Posts hold the top plate of a small racing quadcopter over its chassis.

- Distance between the two plates: 30 mm.
- An M3 x 8 screw comes in from each end, through 3 mm of plate below and 1.6 mm above.
- A printed guard slides down over the post during assembly. Its sleeve has a 5.4 mm bore and should be guided without sticking.
- Crashes from 1 m load the post sideways and endways; the craft weighs about 245 g.
- Every gram counts.
- 800 a year, four to a craft.

The sleeve's bore settles the diameter. At 5 mm the post has 0.2 mm of play all round, and 1 mm of wall remains outside the M3 thread. Aluminium 6061-T6 keeps it light and holds a thread that is undone for repairs; a plastic post would strip sooner.

The screws reach 5 mm in from below and 6.4 mm from above, so each end is threaded 8 mm deep. The core holes meet in the middle, which saves weight and lets chips out while tapping.

The post is sawn from round bar, then faced, drilled and tapped on a lathe. Both ends are alike, so one program does either and nobody can fit it upside down. Chamfers of 0.2 mm on the rims help the sleeve to start.

The part in CadQuery (millimetres):

```python
"""Standoff."""

from math import radians, tan
import cadquery as cq

POST_D = 5
POST_L = 30
POST_THREAD, POST_CHAMFER = 8, 0.2  # drilled through from both ends
LEAD_IN = 0.2


def tapped_hole(d, pitch, thread, drill):
    """A blind tapped hole that runs up from z = 0."""
    core = (d - pitch) / 2
    return (
        cq.Workplane("XZ")
        .polyline([
            (0, 0),
            (d / 2 + LEAD_IN, 0),
            (d / 2, LEAD_IN),
            (d / 2, thread),
            (core, thread),
            (core, drill),
            (0, drill + core / tan(radians(59))),
        ])
        .close()
        .revolve(360, (0, 0, 0), (0, 1, 0))
    )


hole = tapped_hole(3, 0.5, POST_THREAD, POST_L / 2)

post = (
    cq.Workplane("XY")
    .circle(POST_D / 2)
    .extrude(POST_L)
    .edges("%CIRCLE")
    .chamfer(POST_CHAMFER)
    .cut(hole, clean=False)
    .cut(hole.rotate((0, 0, POST_L / 2), (1, 0, POST_L / 2), 180), clean=False)
)

result = post
```
